Please design the piece that closes a servo motor's rear end and carries its rear bearing. Datum: the housing's rear face, rearwards positive.

- Housing: bore 165 H7, 10.5 deep; M8 threads at x ±58, y ±79.
- Bearing: 62 x 16, from 2 to 18; it must slide but not creep round. A 150 N wave spring, 61.5 x 52.5, needs 2.4 behind it.
- Encoder cover: seats at 30; bore 85 H8, 6.8 deep, and 82.6 wide behind that; M4 screws on a 106 circle at 33° and every quarter.
- Encoder's spring sheet: front face at 37; M4 screws on a 67.7 circle at -46° and opposite. Elsewhere it must flex. Screw heads 5.5 across and 3 high stand forward of it on a 48 circle.

Radial load 500 N, about 94 °C, IP65 at both joints. Stay inside a 193 square. 2,000 a year.

Two bearing-grade diameters and a ribbed body, 2,000 times a year, suit a gravity die casting in A356, turned from both sides. The second side is turned from the first side's spigot, so bearing and encoder cover share an axis.

The 164.94 mm spigot has an O-ring groove. The bearing seat is 62.03 mm, loose enough to slide, and an O-ring in a groove at the bearing's middle grips the outer ring against creep. The seat ends at 20.4, which gives the spring its 2.4 mm.

An 8 mm plate with 12 mm ears takes the M8 screws. A 115 mm hub rises to the cover's face, stiffened by 18 gussets.

The 84.9 mm nose centres the cover and has its own O-ring groove. Its end is milled 1 mm down except for two lands at the sheet's screws, so the sheet is free between them. A 57 mm mouth, 5 mm deep, clears the screw heads.

The part in CadQuery (millimetres):

```python
"""Rear shield. Its z = 0 is the housing's rear face; names that end in _AT are stations counted from the motor's mounting face, 283 ahead of that.
The torque arm is the encoder's spring sheet."""

from math import atan2, cos, degrees, hypot, radians, sin, tan
import cadquery as cq

PITCH = {2.5: 0.45, 3: 0.5, 4: 0.7, 5: 0.8, 8: 1.25, 12: 1.75}
CLEAR = {2.5: 2.9, 3: 3.4, 4: 4.5, 5: 5.5, 8: 9}
LEAD_IN = 0.5
SHIELD_PLAY, CASE_PLAY = 0.06, 0.1  # spigots: H7/f6 at the shields, whose seats close as the stator is shrunk in; H8/e8 at the encoder housing
G_FIT = 0.03  # G7, the seat in which the rear bearing slides
DIE_DRAFT, DIE_STOCK = 2, 1.5  # gravity die castings
FLANGE_T = 18
HOUSING_L = 265
TIE = 8
TIE_X = 58
TIE_Y = 79
TIES = [(sx * TIE_X, sy * TIE_Y) for sx, sy in ((1, 1), (-1, 1), (-1, -1), (1, -1))]
SPIGOT_D = 165
SPIGOT_L = 9
SPIGOT_RING, SPIGOT_GROOVE = (160, 3), (2.5, 6.5)  # O-ring, and its groove from the shoulder
REAR_AT = FLANGE_T + HOUSING_L
REAR_BEARING, REAR_BEARING_AT = (30, 62, 16), 285  # 6206, floating
CREEP_GROOVE = (65.4, 2.7)
WAVE_ROOM = 2.4
INNER_RECESS_R = 75.5
WEB_BLEND = 1.5
PLATE_D, PLATE_T, EAR_D, EAR_T = 186, 8, 19, 12
HUB_D, REAR_L = 115, 30
GUSSETS, GUSSET_T, GUSSET_R = 18, 3.5, 89
NOSE_D = 85
NOSE_L = 6
NOSE_ROOT = 81.7
NOSE_GROOVE = (1.5, 4.3)
PERCH_D, PERCH_H, PERCH_ARC, PERCH_CUTTER, NOSE_MOUTH = 78, 1, 46, 16, (57, 5)  # two lands that hold the torque arm off the nose
NOSE_BORE, SEAT_HUB_R, POCKET_R, POCKET_FLOOR, DISH_FLOOR = 52, 39, 48, 20, 1
SPRING_SEAT = REAR_BEARING_AT + REAR_BEARING[2] + WAVE_ROOM - REAR_AT
CASE_AT = REAR_AT + REAR_L
CASE_TURN = -12  # turns the encoder cover's screws and the spring sheet about the axis
COLLAR_PCD = 106
ARM_AT = CASE_AT + NOSE_L + PERCH_H
ARM_X = 28
ARM_LUG_Y = 19
LUG_PCD, LUG_TURN = 2 * hypot(ARM_X, ARM_LUG_Y), CASE_TURN - degrees(atan2(ARM_LUG_Y, ARM_X))


def slant(depth, angle):
    """What a draft of that angle comes to over a depth."""
    return depth * tan(radians(angle))


def turned(points):
    """A round piece from its (radius, z) section; a point's third number rounds that corner."""
    section = cq.Workplane("XZ").moveTo(*points[0])
    for before, corner, after in zip(points, points[1:], [*points[2:], points[0]]):
        if len(corner) == 2:
            section = section.lineTo(*corner)
            continue
        here = cq.Vector(*corner[:2])
        a, b = (here - cq.Vector(*before[:2])).normalized(), (cq.Vector(*after[:2]) - here).normalized()
        reach = corner[2] * tan(a.getAngle(b) / 2)
        start, end = here - a * reach, here + b * reach
        section = section.lineTo(start.x, start.y).tangentArcPoint((end.x, end.y), relative=False)
    return section.close().revolve(360, (0, 0, 0), (0, 1, 0))


def outside_of(profile, reach=140):
    """What is turned off outside a profile."""
    return turned([*profile, (reach, profile[-1][1]), (reach, profile[0][1])])


def inside_of(profile):
    """What lies between a profile and the axis."""
    return turned([*profile, (0, profile[-1][1]), (0, profile[0][1])])


def ring(bore, outside, z0, z1):
    """A plain ring."""
    r0, r1 = bore / 2, outside / 2
    return turned([(r0, z0), (r1, z0), (r1, z1), (r0, z1)])


def gusset(foot, crest):
    """A radial rib between two levels, each given as inner radius, outer radius, thickness and height."""
    levels = [
        cq.Wire.makePolygon([cq.Vector(r0, t / 2, z), cq.Vector(r1, t / 2, z), cq.Vector(r1, -t / 2, z), cq.Vector(r0, -t / 2, z)], close=True)
        for r0, r1, t, z in (foot, crest)
    ]
    return cq.Solid.makeLoft(levels, True)


def drill_depth(d, depth):
    """How deep the core hole of a blind thread goes."""
    return depth + 3 * PITCH[d]


def tapped_holes(d, depth, z, pcd, count, start):
    """Blind threads with their core holes, down from z on a pitch circle."""
    threads = cq.Workplane("XY", origin=(0, 0, z)).polarArray(pcd / 2, start, 360, count).circle(d / 2).extrude(-depth)
    cores = cq.Workplane("XY", origin=(0, 0, z)).polarArray(pcd / 2, start, 360, count).circle((d - PITCH[d]) / 2).extrude(-drill_depth(d, depth))
    return threads.union(cores)


def spigot(shoulder, way, d=SPIGOT_D, length=SPIGOT_L, play=SHIELD_PLAY):
    """A spigot's profile from its tip to its shoulder."""
    r, tip = (d - play) / 2, shoulder + way * length
    return [(r - LEAD_IN, tip), (r, tip - way * LEAD_IN), (r, shoulder)]


REAR_SEAT_R, PERCH_TOP = (REAR_BEARING[1] + G_FIT) / 2, ARM_AT - REAR_AT
REAR_BEARING_BORE = [(REAR_SEAT_R + LEAD_IN, 0), (REAR_SEAT_R, 1), (REAR_SEAT_R, SPRING_SEAT), (NOSE_BORE / 2, SPRING_SEAT), (NOSE_BORE / 2, PERCH_TOP)]
REAR_NOSE = [(PERCH_D / 2, PERCH_TOP), (PERCH_D / 2, REAR_L + NOSE_L), *spigot(REAR_L, 1, NOSE_D, NOSE_L, CASE_PLAY)]
REAR_MOUTH = [(NOSE_MOUTH[0] / 2, PERCH_TOP), (NOSE_MOUTH[0] / 2, PERCH_TOP - NOSE_MOUTH[1]), (NOSE_BORE / 2 - 1, PERCH_TOP - NOSE_MOUTH[1])]
CREEP_AT = REAR_BEARING_AT + REAR_BEARING[2] / 2
CREEP_FLANKS = [CREEP_AT - REAR_AT + way * CREEP_GROOVE[1] / 2 for way in (-1, 1)]
REAR_TAP_DEPTH = 9


def gusset_foot(edge):
    """Whether an edge runs outwards along the plate, at the foot of a gusset."""
    a, b = edge.startPoint(), edge.endPoint()
    return abs(edge.Center().z - PLATE_T) < 0.01 and abs(hypot(a.x, a.y) - hypot(b.x, b.y)) > 15


def rear_shield_casting():
    """Its nose is cast shut, to carry the riser."""
    s, tip, face, nose = DIE_STOCK, -SPIGOT_L - DIE_STOCK, REAR_L + DIE_STOCK, PERCH_TOP + DIE_STOCK
    lean, rise = lambda depth: slant(depth, 3), lambda depth: slant(depth, DIE_DRAFT)
    seat = REAR_BEARING[1] / 2 - s
    casting = turned([(SPIGOT_D / 2 + s, tip), (SPIGOT_D / 2 + s + rise(SPIGOT_L), -s, 1.5), (PLATE_D / 2 + rise(PLATE_T + s), -s), (PLATE_D / 2, PLATE_T, 1),
                      (HUB_D / 2 + rise(face - PLATE_T), PLATE_T, 3), (HUB_D / 2, face), (NOSE_D / 2 + s + rise(NOSE_L), face, 2), (NOSE_D / 2 + s, nose),
                      (0, nose), (0, face), (NOSE_BORE / 2 - s - lean(face - SPRING_SEAT), face, 2), (NOSE_BORE / 2 - s, SPRING_SEAT - s), (seat - lean(SPRING_SEAT), SPRING_SEAT - s, 2),
                      (seat, -s), (SEAT_HUB_R, -s), (SEAT_HUB_R + lean(POCKET_FLOOR + s), POCKET_FLOOR, 3), (POCKET_R, POCKET_FLOOR, 3),
                      (POCKET_R + lean(POCKET_FLOOR - DISH_FLOOR), DISH_FLOOR, 3), (INNER_RECESS_R, DISH_FLOOR, 3), (INNER_RECESS_R + lean(DISH_FLOOR - tip), tip)])
    # an ear for each bolt
    for x, y in TIES:
        reach, r = hypot(x, y), EAR_D / 2 + rise(s)
        ear = (
            cq.Workplane("XY", origin=(0, 0, -s))
            .moveTo(INNER_RECESS_R + 4, -r)
            .lineTo(reach, -r)
            .threePointArc((reach + r, 0), (reach, r))
            .lineTo(INNER_RECESS_R + 4, r)
            .close()
            .extrude(EAR_T + s, taper=DIE_DRAFT)
        )
        casting = casting.union(ear.rotate((0, 0, 0), (0, 0, 1), degrees(atan2(y, x))))
    # gussets between plate and hub
    rib = gusset((HUB_D / 2 - 3, GUSSET_R + 1, GUSSET_T + 2 * rise(REAR_L - PLATE_T), PLATE_T - 1), (HUB_D / 2 - 3, HUB_D / 2 - 0.5, GUSSET_T, REAR_L))
    ribs = cq.Workplane("XY").polarArray(0, 90, 360, GUSSETS).eachpoint(lambda loc: rib.moved(loc))
    return casting.union(ribs).edges().filter(gusset_foot).fillet(WEB_BLEND)


def perch_slot():
    """What is milled away on one side, between the torque arm's two lands."""
    inner, outer = (LUG_PCD - PERCH_CUTTER) / 2, (LUG_PCD + PERCH_CUTTER) / 2
    c, s = cos(radians(PERCH_ARC / 2)), sin(radians(PERCH_ARC / 2))
    return (
        cq.Workplane("XY", origin=(0, 0, PERCH_TOP))
        .moveTo(inner * c, inner * s)
        .threePointArc((0, inner), (-inner * c, inner * s))
        .tangentArcPoint((-outer * c, outer * s), relative=False)
        .threePointArc((0, outer), (outer * c, outer * s))
        .tangentArcPoint((inner * c, inner * s), relative=False)
        .close()
        .extrude(-PERCH_H)
    )


shield = rear_shield_casting()
# turned from the front: spigot, its groove, hub face and bearing seat
shield = (
    shield.cut(outside_of([(INNER_RECESS_R - 2, -15), (INNER_RECESS_R - 2, -SPIGOT_L), *spigot(0, -1)]))
    .cut(ring(SPIGOT_RING[0], SPIGOT_D + 2, -SPIGOT_GROOVE[1], -SPIGOT_GROOVE[0]))
    .cut(cq.Workplane("XY").circle(SEAT_HUB_R + 2).extrude(-5))
    .cut(inside_of(REAR_BEARING_BORE))
    .cut(ring(NOSE_BORE, CREEP_GROOVE[0], *CREEP_FLANKS))
)
# turned from the rear: the nose that centres the encoder housing, and the room for the encoder's foot screws
shield = (
    shield.cut(outside_of([(0, PERCH_TOP + 5), (0, PERCH_TOP), *REAR_NOSE]))
    .cut(ring(NOSE_ROOT, NOSE_D + 2, REAR_L + NOSE_GROOVE[0], REAR_L + NOSE_GROOVE[1]))
    .cut(inside_of(REAR_MOUTH))
)
# milled away between the torque arm's two lands
for turn in (LUG_TURN, LUG_TURN + 180):
    shield = shield.cut(perch_slot().rotate((0, 0, 0), (0, 0, 1), turn))
shield = (
    shield.cut(cq.Workplane("XY").pushPoints(TIES).circle(CLEAR[TIE] / 2).extrude(EAR_T))
    .cut(tapped_holes(4, REAR_TAP_DEPTH, REAR_L, COLLAR_PCD, 4, 45 + CASE_TURN))
    .cut(tapped_holes(4, REAR_TAP_DEPTH, PERCH_TOP, LUG_PCD, 2, LUG_TURN))
)

result = shield
```
